This piece stiffens the open front of a sheet aluminium electronics case and gives its cover something to seal against, in salt spray at IP66. The case is 472 × 198 mm outside with 30 mm corners, in 2.28 mm sheet. Measured from the middle of the opening, the cover's 22 M4 screws lie at y = ±83, seven a side at 64 mm pitch, and at x = ±217, four a side at 38 mm pitch. They reach 6.1 mm past a rubber gasket that is squeezed from 3 to 2.4 mm. A card cage 416.7 mm wide over its bars and 147 mm high must pass through. Two cage guides, 25.4 mm high, have their backs at x = ±212.7 and their middle at y = -49.9, and must be located here. Forty are needed a year.

The gasket needs a flat, stiff seat, and the screws need threads that 2.28 mm sheet can't give. I cut a ring from 12.7 mm 5052 plate, which welds readily to the case, and let its outline follow the case.

The opening is 419 × 151 mm, so the cage passes with 1.15 mm at each side and 2 mm above and below. That leaves the screw line 7.5 mm outside the opening. Only at the guides' notches is it less: the screw at y = -57 on each side lies 4.3 mm from the notch, with 2.3 mm of metal and gasket seat beside its thread, the narrowest place of the seal.

The threads are blind: 8.4 mm of thread in a hole 10.5 mm deep leaves 2.2 mm of metal behind, so no water can follow a screw into the box. They are tapped after welding, so that the heat can't shift them. Two notches, 3.2 mm deep and 25.8 mm high, locate the guides without measuring. An extruded guide can be some 0.25 mm over its 25.4 mm, and wouldn't go into a notch of just that height; with 0.4 mm of play, such a guide still has 0.15 mm to spare.

The part in CadQuery (millimetres):

```python
"""Case frame. Its threads are blind, so that no screw passes the gasket by; two notches locate the channels."""

import cadquery as cq

PLATE = 12.7
DECK_T = 4.76
PITCH = {3: 0.5, 4: 0.7, 5: 0.8, 6: 1, 8: 1.25, 10: 1.5, 12: 1.75}
BOX_W = 472
BOX_H = 198
BOX_R = 30
BOX_Z = 171
OPENING = (419, 151, 10)
FRAME_TAP = 8.4
PANEL_SCREWS = [(64 * i, 83 * s) for s in (-1, 1) for i in range(-3, 4)] + [(217 * s, 38 * i - 57) for s in (-1, 1) for i in range(4)]
BAR = 12.7
BAR_Z = 48
LOWER_Z = BOX_Z - BAR_Z - BAR / 2
CHANNEL_H = 25.4
CHANNEL_T = 3.2
CHANNEL_PLAY = 0.3
NOTCH_PLAY = 0.2  # above and below each channel, as an extrusion can be 0.25 over its height
CHANNEL_X, CHANNEL_Z = OPENING[0] / 2 + CHANNEL_T, LOWER_Z - DECK_T - CHANNEL_PLAY - CHANNEL_T + CHANNEL_H / 2
UP = (True, True, False)


def bore(body, points, d, depth):
    return body.cut(cq.Workplane("XY", origin=(0, 0, PLATE)).pushPoints(points).circle(d / 2).extrude(-depth))


def core(d, pitch=None):
    """The tap drill of a thread."""
    return round(d - (pitch or PITCH[d]) + 0.01, 1)


def tap(body, points, d, depth, pitch=None):
    """A blind thread, drilled three pitches deeper."""
    body = bore(body, points, d, depth)
    return bore(body, points, core(d, pitch), depth + 3 * (pitch or PITCH[d]))


def rounded_block(w, l, r, height):
    return cq.Workplane("XY").box(w, l, height, centered=UP).edges("|Z").fillet(r)


notches = (
    cq.Workplane("XY", origin=(0, CHANNEL_Z - BOX_Z, 0))
    .box(2 * CHANNEL_X, CHANNEL_H + 2 * NOTCH_PLAY, PLATE, centered=UP)
)

part = (
    rounded_block(BOX_W, BOX_H, BOX_R, PLATE)
    .cut(rounded_block(*OPENING, PLATE))
    .cut(notches)
)
part = tap(part, PANEL_SCREWS, 4, FRAME_TAP)

result = part
```
